This shaft lifts a robot's arm: at up to 300 rpm and 88 N m it takes torque from one toothed pulley and passes it to another, both with 25 mm keyed bores. Measured along it from the inner face of the first side plate, a 25 x 47 x 12 mm bearing lies at -12 to 0 mm, the lifting pulley at 39 to 95, a second such bearing at 101 to 113, and the driven pulley's hub at 131 to 168; loose rings fill the gaps after the lifting pulley. The lifting belt pulls with 2.2 kN at 67 mm and the driving belt with 3.3 kN at 154 mm; an inner ring's face is 32 mm across, and 120 are needed a year.

The driven pulley overhangs, so the second bearing sees the worst bending: 3.3 kN x 47 mm = 155 N m. On 25 mm diameter that is 101 N/mm2. C45 bears this as long as no notch sits there, so the shaft runs through that bearing plain, without step or keyway.

A 31 mm collar fills the 39 mm between first bearing and lifting pulley. It touches the inner ring only. The pulleys, the loose rings and the second bearing go on from the other end, and one M6 screw with a washer clamps the whole stack against the collar. For that, the shaft ends 0.5 mm inside the hub's seat.

Keyways are 8 mm wide and 4 mm deep, for keys 40 and 32 mm long. On the shorter key 88 N m makes 7 kN, or 98 N/mm2 on its 24 x 3 mm flank.

The journal in the first bearing is 0.01 mm oversize for a light press. The shaft is turned from bar, then the keyways are milled.

The part in build123d (millimetres):

```python
"""Pulley shaft along z; the first side plate's inner face lies at z = -90. At the drive's peak of 88 N m it is bent with 100 N/mm2 at the second bearing, where it has no step and no keyway."""

import math
from build123d import *

X, Y, Z = Vector(1, 0, 0), Vector(0, 1, 0), Vector(0, 0, 1)
CUT = Mode.SUBTRACT
PITCH = {3: 0.5, 4: 0.7, 5: 0.8, 6: 1.0, 8: 1.25, 10: 1.5, 12: 1.75, 16: 2.0}
BEARING = {6001: (12, 28, 8), 6002: (15, 32, 9), 6005: (25, 47, 12)}
JOURNAL_PRESS = 0.01
LIFT_BELT = 50
KEYWAY = {20: (6, 3.5, 2.5), 25: (8, 4, 3)}  # DIN 6885, by shaft: width, depth in the shaft, height above it
DRIVES = {"Traverse": dict(flange=100, pilot=95, pcd=115, screw=8, long=160, ratio=7, stand=27, seat=34),
          "Crosswise": dict(flange=80, pilot=70, pcd=90, screw=5, long=135, ratio=7, stand=24, seat=21),
          "Lift": dict(flange=90, pilot=80, pcd=100, screw=6, long=186, ratio=10, stand=15, seat=34)}  # stand: to the pulley; seat: in it
LIFT_BELT_X = -23
CHEEK_XS = (-105, 11)
SIDE_T = 15
LIFT_SHAFT_D = BEARING[6005][0]
LIFT_SEAT = 37


def aim(at, way, across=None):
    """A place at `at` with its z along `way` and its x along `across`."""
    return Location(Plane(Vector(at), x_dir=across, z_dir=way))


def rods(points, way, d, length, mode=Mode.ADD):
    with Locations(*[aim(p, way) for p in points]):
        Cylinder(d / 2, length, align=(Align.CENTER, Align.CENTER, Align.MIN), mode=mode)


def holes(points, way, d, depth):
    rods(points, way, d, depth, CUT)


def tapped(points, way, m, depth):
    """Blind threads; the tap drill goes three pitches deeper."""
    holes(points, way, m, depth)
    holes(points, way, round(m - PITCH[m] + 0.01, 1), depth + 3 * PITCH[m])


def outline(corners, plane=Plane.XY):
    """A sketch through corners (u, v) or (u, v, radius)."""
    with BuildSketch(plane) as sketch:
        turn = sum(a[0] * b[1] - b[0] * a[1] for a, b in zip(corners, corners[1:] + corners[:1]))
        Polygon(*[c[:2] for c in corners[:: 1 if turn > 0 else -1]], align=None)
        for corner in corners:
            if len(corner) > 2 and corner[2]:
                fillet(sketch.vertices().sort_by_distance((*corner[:2], 0))[0], corner[2])
    return sketch.sketch


def rounded(u0, u1, v0, v1, r=0):
    return [(u0, v0, r), (u1, v0, r), (u1, v1, r), (u0, v1, r)]


def slot(u, v, length, wide):
    """A slot along u."""
    return rounded(u - length / 2, u + length / 2, v - wide / 2, v + wide / 2, wide / 2 - 0.2)


def swapped(corners):
    return [(c[1], c[0], *c[2:]) for c in corners]


def prism(axis, start, end, corners, mode=Mode.ADD):
    """An outline in (y, z), (x, z) or (x, y), extruded along x, y or z."""
    plane, way = {"x": (Plane.YZ.offset(start), X), "y": (Plane.XZ.offset(-start), Y), "z": (Plane.XY.offset(start), Z)}[axis]
    extrude(outline(corners, plane), amount=abs(end - start), dir=way * math.copysign(1, end - start), mode=mode)


def turned(profile):
    """A profile of (radius, z), revolved about z."""
    revolve(outline(profile, Plane.XZ), Axis.Z)


SLIDE_X = CHEEK_XS[1] + SIDE_T
LIFT_PULLEY_X, TRANSFER_X = LIFT_BELT_X - LIFT_BELT / 2 - 3, SLIDE_X + DRIVES["Lift"]["stand"]
LIFT_KEYS = {40: LIFT_BELT_X, 32: TRANSFER_X + 17.5}  # by length, the middle's place on the shaft
SHAFT_END = TRANSFER_X + LIFT_SEAT - 0.5
SHAFT_COLLAR = 31

r, collar, start = LIFT_SHAFT_D / 2, CHEEK_XS[0] + SIDE_T, CHEEK_XS[0] + 3.5
wide, deep, _ = KEYWAY[LIFT_SHAFT_D]
with BuildPart() as part:
    turned([(0, start), (r - 1, start), (r + JOURNAL_PRESS / 2, start + 1), (r + JOURNAL_PRESS / 2, collar), (SHAFT_COLLAR / 2, collar), (SHAFT_COLLAR / 2, LIFT_PULLEY_X), (r, LIFT_PULLEY_X), (r, SHAFT_END - 0.5), (r - 0.5, SHAFT_END), (0, SHAFT_END)])
    tapped([(0, 0, SHAFT_END)], -Z, 6, 14)
    for length, z in LIFT_KEYS.items():
        prism("y", r - deep, r + 1, swapped(slot(z, 0, length, wide)), CUT)

result = part.part
```
